Fingertips of the left hand wrap round a hollow controller grip and land on its open inner side. Give them something comfortable to press on, up to 50 N when the player pulls hard.

Datum: the upper of two fixing holes in the grip; mm, on the grip's flat rim plane.
- Both holes are 3 mm and 15.5 deep, in studs 5.4 across that end at the rim plane. The lower one is 34 below and 3.1 further back.
- The grip's front edge lies about 7.4 ahead at the upper hole, and 7.9 ahead of the lower one.
- The controller's base starts 52 below. A cylinder passes 17 above.
- A 4 mm water tube comes out through the opening, its centre 12.5 to 13.5 behind the upper hole. It moves when handled, so leave it free.

40,000 a year; hands may be wet.

A full lid would trap the tube, so the insert is a strip along the front of the opening. It is 62 mm long, from 11 above the upper hole to 51 below it. Its rear edge stays about 3 mm ahead of the tube.

Fingertips want a rounded face: the strip domes 5.5 mm out of the rim plane, with edges that fall away in three steps. It is a shell of about 1.4 mm, injection moulded in ABS, so most of the dome does not sink as it cools. Over the two studs, which are solid and nearly four times as thick as the shell, it will show shallow dimples; they do not trouble a fingertip. The mould parts at the flat rim.

The 50 N presses it into the grip. Two 5.4 mm studs inside the dome stand on the grip's own studs. Even if they take the whole force, the pressure is 50 / (2 × 12.7) = 2.0 MPa, with the sockets' lead-in taken off.

The pegs only locate and hold. They are 3 mm across and 4.5 mm long, with crush ribs.

The model, in CadQuery:

```python
"""Left insert.

The upper fixing hole, the brief's datum, is at x = 211.5, z = 66 on the rim plane y = 0.
x runs back and z up; the grip lies toward -y.
"""

import math
import cadquery as cq

PIN_DRAFT = 0.6
WALL = 1.4
LEAD_IN = 0.3
PRESS = 0.02
CRUSH = 0.2
PEG = 3
BASE_TOP = 14
INSERT_PEGS = ((211.5, 66), (214.6, 32))


def tan(degrees):
    return math.tan(math.radians(degrees))


def outline(points, height, inset=0):
    """A closed wire with rounded corners, drawn inset from the counterclockwise points (x, z, radius)."""
    corners = [cq.Vector(p[0], p[1]) for p in points]
    count = len(corners)
    ways = [(corners[(k + 1) % count] - corners[k]).normalized() for k in range(count)]
    inward = [cq.Vector(-w.y, w.x) for w in ways]
    corners = [
        c + (inward[k - 1] + inward[k]) * (inset / (1 + inward[k - 1].dot(inward[k])))
        for k, c in enumerate(corners)
    ]
    runs = []
    for k, (corner, point) in enumerate(zip(corners, points)):
        turn = math.acos(max(-1, min(1, ways[k - 1].dot(ways[k]))))
        radius = max(point[2] - inset * math.copysign(1, ways[k - 1].cross(ways[k]).z), 0.3)
        leg = min(
            radius * math.tan(turn / 2),
            0.48 * (corner - corners[k - 1]).Length,
            0.48 * (corner - corners[(k + 1) % count]).Length,
        )
        crown = corner + (ways[k] - ways[k - 1]).normalized() * (leg * math.tan(turn / 4))
        runs.append([corner - ways[k - 1] * leg, crown, corner + ways[k] * leg])

    start = runs[0][0]
    wire = cq.Workplane("XZ").workplane(offset=height).moveTo(start.x, start.y)
    for run, following in zip(runs, runs[1:] + runs[:1]):
        wire = wire.threePointArc((run[1].x, run[1].y), (run[2].x, run[2].y))
        wire = wire.lineTo(following[0].x, following[0].y)
    return wire.close().val()


def revolved(at, way, profile):
    """A solid of revolution from the rim plane toward +y (way 1) or -y (way -1); profile: (radius, distance from start)."""
    plane = cq.Plane(origin=(at[0], 0, at[1]), xDir=(0.8 * way, 0, -0.3 * way), normal=(0.3, 0, 0.8))
    return cq.Workplane(plane).polyline(profile).close().revolve(360, (0, 0), (0, 1))


def pin(at, d, length):
    """A drafted pin with a lead-in; it starts a little inside the face that carries it."""
    end = d - 2 * tan(PIN_DRAFT) * (length - LEAD_IN)
    return revolved(at, -1, [
        (0, -0.5),
        ((d + tan(PIN_DRAFT)) / 2, -0.5),
        (end / 2, length - LEAD_IN),
        (end / 2 - LEAD_IN, length),
        (0, length),
    ])


def crush_ribs(at, d, length):
    """Two sharp ribs that crush and take up the moulds' scatter."""
    def ribs(depth, sunk):
        crest = (d + CRUSH) / 2 - depth * tan(PIN_DRAFT) - sunk
        return (
            cq.Workplane("XZ", origin=(at[0], -depth, at[1]))
            .polyline([
                (crest - 0.35, -0.35), (crest, 0), (crest - 0.35, 0.35),
                (0.35 - crest, 0.35), (-crest, 0), (0.35 - crest, -0.35),
            ])
            .close()
            .val()
        )
    return cq.Solid.makeLoft([ribs(-0.3, 0), ribs(length - 1, 0), ribs(length - 0.4, 0.2)], True)


def stud(at, d, length, skin):
    """A boss inside a shell: d across at its seat, it thickens toward +y and ends where it leaves the solid skin."""
    return revolved(
        at, 1, [(0, 0), (d / 2, 0), (d / 2 + length * tan(PIN_DRAFT), length), (0, length)]
    ).intersect(skin)


def cushion(points, pegs, height):
    """A rounded strip that closes part of a grip's open side; it rises toward +y."""
    def dome(*steps):
        return cq.Workplane(obj=cq.Solid.makeLoft([outline(points, h, inset) for h, inset in steps], True))

    part = dome((0, 0), (-height * 0.5, 0.4), (-height * 0.85, 1.8), (-height, 3.6))
    part = part.cut(dome((0, WALL), (-height * 0.4, WALL + 0.4), (-height + WALL, 3.8)))
    skin = dome((1, 0.7), (-height * 0.5, 1.1), (-height + WALL / 2, 3.3))
    for at in pegs:
        part = (
            part.union(stud(at, 5.4, height, skin))
            .union(pin(at, PEG + PRESS, 4.5))
            .union(crush_ribs(at, PEG, 4.5))
        )
    return part


low = BASE_TOP + 1

result = cushion([(208.9, low, 2), (219, low, 2), (217, 50, 30), (216.5, 77, 4), (205.5, 77, 4), (206, 50, 30)], INSERT_PEGS, 5.5)
```
